Tool sleeves of different precision grades lie mixed and oily in a drawer. A coloured mark in a groove round the sleeve tells them apart.

- Groove: 3.6 mm wide, root 29.2 mm in diameter, front wall 5.5 mm behind the sleeve's face.
- Eight lengthwise slots, 0.8 mm wide, cut through the groove and both its walls. In use, coolant at 60 bar fills them and the closed nut round the sleeve.
- The way in is over the nose, a 30° cone that grows from 26.8 mm at the face to a rounded crest of 32.7 mm.
- Once fitted, it must stay below that crest all round.
- It comes off by hand when a nut's lip needs the groove, and goes back on.
- It stays seated at 20,000 rpm and 60 °C and must not upset the balance.
- Wet with oil or water-based coolant. It has no sealing duty.
- Needed: 10,000 a year.

Getting over a 32.7 mm crest and still gripping a 29.2 mm root calls for an elastic, closed band. A gap would unbalance it and let it open at speed. Polyether TPU of 55 Shore D takes the 16% stretch over the nose and can be moulded in colour.

The bore is 28.2 mm as moulded, so the band sits stretched by at least 3%. At 20,000 rpm the hoop stress is about 1.25 MPa, which loosens it by some 1.6% at a warm modulus near 80 MPa. Heat adds 0.6%, so it keeps its grip. The groove's walls don't pinch it, and needn't: should it ever run 1% loose, its 0.3 g would sit only 0.15 mm off centre, an unbalance of 0.05 g mm, and the crest would still hold it in. The slots are open in front of the band and behind it, so the coolant presses on it alike from inside and outside and doesn't lift it.

The wall is 1.5 mm thick, which brings the fitted band to 32.2 mm across, 0.25 mm a side below the crest. Bore and outside have 0.5° of draft to leave the mould, and the gate sits on the square edge, which is fitted against the groove's wall.

Bare fingers wouldn't get off a band that filled the groove: it would lie taut and pinched, 0.25 mm below the crest, with nothing for a nail to catch. So this one is 2 mm wide, which leaves 1.6 mm of the groove open, and a 0.6 mm bevel under the edge on that side lets a thumbnail in. Lifting one spot over the crest brings the stretch to some 4.7%. At a cold modulus near 150 MPa, the section of 2.8 mm² then pulls with 20 N, and the nail has to lift about 18 N, much like opening a stiff penknife. The thumbs push the rest off over the nose.

The model, in FreeCAD:

```python
"""Grade ring."""

import math

import FreeCAD as App
import Part
from FreeCAD import Vector

RING_D = 31.2  # as moulded; in the groove it is 32.2 across
RING_BORE, RING_WIDTH, RING_DRAFT = 28.2, 2.0, 0.5  # as moulded; leaves 1.6 of the groove open for a nail
NAIL_BEVEL = 0.6  # under one edge, where a thumbnail lifts the band

taper = RING_WIDTH * math.tan(math.radians(RING_DRAFT))
outside = Part.makeCone(RING_D / 2, RING_D / 2 - taper, RING_WIDTH)
bore = Part.makeCone(RING_BORE / 2, RING_BORE / 2 + taper, RING_WIDTH)
bevel = Part.makeCone(RING_BORE / 2, RING_BORE / 2 + NAIL_BEVEL, NAIL_BEVEL, Vector(0, 0, RING_WIDTH - NAIL_BEVEL))
ring = outside.cut(bore).cut(bevel)

result = ring
Part.show(result)
```
